Infrared lamps look out through the end walls of a small drone to find a hand. Light that leaks sideways would blind the drone's own receivers, so each lamp needs a sleeve. There are four in a drone, 800,000 a year. Sizes are in mm along the lamp's axis, with z = 0 on the wall's outer face and z pointing outward.
- Lamp: 3.0 across with a domed tip at z = -1.0; its flange, 3.8 across, has its front face at z = -5.2. The lamp is soldered down before the sleeve goes on from the front.
- Wall: a 5.0 hole, split along the axis into two halves that close round the sleeve. The upper half is 1 thick, the lower 0.75.
- At one of the four places the upper wall's inner face slopes back at 45°, from 2.4 above the axis at z = -1 to 3.4 at z = -2.
- The sleeve must stay put without glue and end flush with the wall.

PP coloured with carbon black stops infrared light, which some other blacks let through, and at this number the sleeve is moulded. It is 4.8 mm across and 5.2 long, so it reaches from the lamp's flange to the wall's outer face. The bore is 3.1 mm near the back, where it centres the lamp, and opens toward the mouth with 1° of draft. A small lead-in at the back helps it onto the lamp.

A collar of 5.6 mm, too big for the 5.0 hole, starts 0.15 mm behind the upper wall. Once the two halves close, it can't come out forward, and the lamp's flange stops it going back.

The collar's front is bevelled by 0.4 mm. With a square front its edge would run into the sloping wall at the one odd place; the bevel clears it by about 0.1 mm, so one sleeve serves all four. The bevel takes the collar's whole front, so the collar meets the hole's edge only after 0.25 mm. Pushed back against the flange the sleeve ends flush, but it can slide forward and stand proud by up to that much. So as drawn it misses the need to stay put and end flush: the 3.1 mm bore is loose on the 3.0 mm lamp. The bore must get three thin crush ribs at its back, 0.2 mm high and ramped at the lead-in. They leave 2.7 mm between them, so they grip the lamp and hold the sleeve against the flange. The flange must be backed up while the sleeve is pushed on, or the lamp's leads may bend.

The model, in FreeCAD:

```python
"""Light shield."""

import FreeCAD as App
import Part
from FreeCAD import Vector
from math import radians, tan

DRAFT = 1
LEAD_IN = 0.3
PP_WALL = 0.75
CANOPY_WALL = 1
SHIELD_D, SHIELD_L, SHIELD_BORE = 4.8, 5.2, 3.1
COLLAR_D, COLLAR_PLAY = 5.6, 0.15
COLLAR_BEVEL = 0.4  # on the collar's front, which at one of the four places lies under the upper wall's slope


def lean(height, angle=DRAFT):
    """How far a drafted wall moves over a height."""
    return height * tan(radians(angle))


def make_light_shield():
    """A black sleeve over an outward emitter. Its mouth lies on z = 0, and its collar stands behind the end wall."""
    front, back = -CANOPY_WALL - COLLAR_PLAY, -CANOPY_WALL - COLLAR_PLAY - PP_WALL
    r, bore = SHIELD_D / 2, SHIELD_BORE / 2
    points = [
        Vector(bore + lean(SHIELD_L), 0, 0),
        Vector(r, 0, 0),
        Vector(r, 0, front),
        Vector(COLLAR_D / 2, 0, front - COLLAR_BEVEL),
        Vector(COLLAR_D / 2, 0, back),
        Vector(r, 0, back),
        Vector(r - lean(SHIELD_L + back), 0, -SHIELD_L),
        Vector(bore + LEAD_IN / 2, 0, -SHIELD_L),
        Vector(bore, 0, -SHIELD_L + LEAD_IN),
    ]
    profile = Part.Face(Part.makePolygon(points + points[:1]))
    return profile.revolve(Vector(0, 0, 0), Vector(0, 0, 1), 360)


result = make_light_shield()
Part.show(result)
```
